- Drives the first of three ring gears in a robot's wrist.
- Datum: the front face of the pinion's rear bearing; distances forward.
- Rear bearing: 15×35×11, from −11 to 0. It must hold the pinion lengthwise.
- Front bearing: needles for a 12 mm hardened journal, from 60 to 72.
- Ring gear: 102 teeth, module 1.5, 20°, at a centre distance of 90 mm, face from 46 to 58.
- Two more ring gears, 156 mm across, turn on the same axis between 7 and 38. The pinion must pass them.
- The teeth run in a bay of 32 mm.
- Drive: a hub of 14 mm bore with a 5×5×22 key centred at −51. It begins at −37 and runs rearward.
- Torque at the ring gear: 90 N m continuous, 225 N m peak. Greased.
- 800 a year.

A centre distance of 90 mm fixes the count: 2 × 90 / 1.5 − 102 = 18 teeth, 30 mm over the tips. That is too small for a separate pinion on a keyed shaft, so teeth and shaft are one piece.

At peak the tooth force is 225 / 0.0765 = 2,940 N. With a form factor of 0.31 the root sees 2,940 / (12 × 1.5 × 0.31) = 527 MPa. That calls for case-hardened 16MnCr5, which also gives the needles a hard track. The blank is turned, keyed and hobbed, then hardened and ground at the bearing seats.

The teeth are 13 mm wide, half a millimetre over the gear at each end. The stem is 20 mm thick: the other ring gears pass 90 − 78 = 12 mm from its axis, which leaves 2 mm. Its end is the shoulder for the ball bearing, and a circlip groove of 14.3 mm behind the bearing locks it. The 14 mm tail enters the hub by 28 mm.

CAD program (build123d, mm):

```python
"""Roll pinion. z runs forward along its axis; the brief's datum, the rear bearing's front face, lies at z = -204."""

import math
from types import SimpleNamespace as Sizes
from build123d import *

OUTER_ARM = 1605
TIGHT = 0.008  # a side, where a bearing's ring, a pin or a key is pressed in
BACKLASH = 0.05  # off each spur tooth
ELBOW = Sizes(lid=-98, front=600, rear=-86, wall=8, half=158, mouth=136, bolts=147, back=128, ear=254, ear_z=(-38, 80), bulkhead=15)
BEAM = Sizes(front=1401, flange=32, r=(124, 114), wall=7, flat=-12, foot=18, window=(1150, 1360, 50), bore=84, bosses=((740, 1100), 70), boss_y=-20)
GEARBOX = Sizes(d=80, length=80, pilot=50, bolts=(6, 4, 70), shaft=14, reach=46, ratio=8)
COLLAR = Sizes(r=114, z=(BEAM.front - OUTER_ARM, -112), bolts=(8, 5, 208), cap_bolts=(5, 10, 211), cap=14, spigot=2)
PINION_BEARING, NEEDLE_BEARING = (15, 35, 11), (12, 18, 12)  # behind and ahead of each wrist pinion's teeth
RING = Sizes(module=1.5, teeth=(18, 102), face=12, z=(-146, -166, -185), bolts_4=(5, 10, 139), bolts_5=(4, 10, 90))
CUT = Mode.SUBTRACT
X = Vector(1, 0, 0)
Z = Vector(0, 0, 1)


def sin(angle):
    return math.sin(math.radians(angle))


def cos(angle):
    return math.cos(math.radians(angle))


def tan(angle):
    return math.tan(math.radians(angle))


def box(x0, x1, y0, y1, r=0):
    return [(x0, y0, r), (x1, y0, r), (x1, y1, r), (x0, y1, r)]


def corners(points):
    """Each corner of a polygon, the ways to its neighbours, and its radius or chamfer."""
    for before, here, after in zip([points[-1], *points], points, [*points[1:], points[0]]):
        p = Vector(*here[:2])
        yield p, (Vector(*before[:2]) - p).normalized(), (Vector(*after[:2]) - p).normalized(), here[2] if len(here) > 2 else 0


def outline(points):
    """The face inside corners (x, y) or (x, y, radius)."""
    stops = []
    for p, a, b, r in corners(points):
        half = a.get_angle(b) / 2
        stops.append((p + a * (r / tan(half)), p + (a + b).normalized() * (r / sin(half) - r), p + b * (r / tan(half))) if r else (p,))
    edges = []
    for here, after in zip(stops, [*stops[1:], stops[0]]):
        edges += [Edge.make_three_point_arc(*here)] if len(here) > 1 else []
        edges.append(Edge.make_line(here[-1], after[0]))
    return Face(Wire(edges))


def chamfered(points):
    """A polygon whose corners (r, z, chamfer) are broken."""
    return [(q.X, q.Y) for p, a, b, c in corners(points) for q in ((p + a * c, p + b * c) if c else (p,))]


def tube(bore, d, z0, z1, edge=0):
    return box(bore / 2, d / 2, z0, z1, edge)


def turned(profile, on=Plane.XY, mode=Mode.ADD):
    """Revolves a half section (r, z, chamfer) about the plane's normal."""
    rounded(chamfered(profile), on, mode)


def rounded(profile, on=Plane.XY, mode=Mode.ADD):
    """Revolves a half section (r, z, radius) about the plane's normal."""
    revolve(on * (Plane.XZ * outline(profile)), Axis(on.origin, on.z_dir), mode=mode)


KEY_DEPTH = {5: (3, 2.3), 6: (3.5, 2.8)}  # DIN 6885: in the shaft, in the hub


def parallel_key(wide, long, tight=0):
    """A keyway, or the key that is so much tighter on each flank."""
    with BuildPart() as p:
        with BuildSketch():
            SlotOverall(long, wide + 2 * tight)
        extrude(amount=wide)
    return p.part


def key_seat(shaft, wide, z):
    """The floor of a keyway on a shaft's +x side."""
    return Plane((shaft / 2 - KEY_DEPTH[wide][0], 0, z), Z, X).location


def tooth_gaps(module, teeth, z0, z1):
    """Cuts involute teeth of 20 degrees, with a tooth on the x axis."""
    pitch = module * teeth / 2
    base, root, tip = pitch * cos(20), pitch - 1.25 * module, pitch + 1.1 * module

    def involute(r):
        angle = math.acos(min(base / r, 1))
        return math.degrees(math.tan(angle) - angle)

    def flank(r, way):
        half = 90 / teeth + math.degrees(BACKLASH / 2 / pitch) + involute(r) - involute(pitch)
        return Vector(r * cos(half), way * r * sin(half), z0)

    low = max(base, root)
    edges = [Edge.make_three_point_arc(flank(low, way), flank((low + tip) / 2 - 0.1 * module, way), flank(tip, way)) for way in (-1, 1)]
    edges += [Edge.make_line(flank(root, way), flank(low, way)) for way in (-1, 1) if low > root]
    outside = Vector(tip + module, 0, z0)
    edges += [Edge.make_line(flank(root, -1), flank(root, 1)), *(Edge.make_line(flank(tip, way), outside) for way in (-1, 1))]
    gap = Solid.extrude(Face(Wire(edges)), Z * (z1 - z0))
    add([Rot(0, 0, 360 * (k + 0.5) / teeth) * gap for k in range(teeth)], mode=CUT)


SHAFT_KEY = (5, 22)
HUB_Z = (ELBOW.front + 18 - OUTER_ARM, COLLAR.z[0] - BEAM.flange - 5)  # the outer ends of a drive shaft
PINION_KEY = key_seat(GEARBOX.shaft, 5, HUB_Z[1] - 14)
CIRCLIP, CIRCLIP_GROOVE = (14.3, 21, 1), 1.1  # DIN 471 for a shaft of 15
PINION_BEARING_Z, NEEDLE_Z = COLLAR.z[0] - PINION_BEARING[2], RING.z[0] + 2


def pinion_teeth(k):
    return RING.z[k] - RING.face - 0.5, RING.z[k] + 0.5


def wrist_pinion_profile(k):
    """Keyed tail, ball bearing's seat, stem with the teeth, and the journal on which the needles run."""
    (z0, z1), tip, seat, tail = pinion_teeth(k), RING.module * (RING.teeth[0] + 2) / 2, PINION_BEARING[0] / 2 + 0.5 * TIGHT, GEARBOX.shaft / 2 - 0.01
    stem, shoulder, journal, end = 10, pinion_teeth(0)[1], NEEDLE_BEARING[0] / 2, NEEDLE_Z + NEEDLE_BEARING[2] - 0.3
    ahead = [(stem, z1), (stem, shoulder, 0.5)] if k else []
    return [(0, HUB_Z[1] - 28), (tail, HUB_Z[1] - 28, 1), (tail, PINION_BEARING_Z - 4.5), (seat, PINION_BEARING_Z - 4), (seat, COLLAR.z[0]), (stem, COLLAR.z[0]), (stem, z0), (tip, z0, 0.5), (tip, z1, 0.5),
            *ahead, (journal, shoulder), (journal, end, 0.8), (0, end)]


k = 0

with BuildPart() as p:
    turned(wrist_pinion_profile(k))
    turned(tube(CIRCLIP[0], 20, PINION_BEARING_Z - CIRCLIP_GROOVE, PINION_BEARING_Z), mode=CUT)
    tooth_gaps(RING.module, RING.teeth[0], *pinion_teeth(k))
    add(PINION_KEY * parallel_key(*SHAFT_KEY), mode=CUT)

result = p.part
```
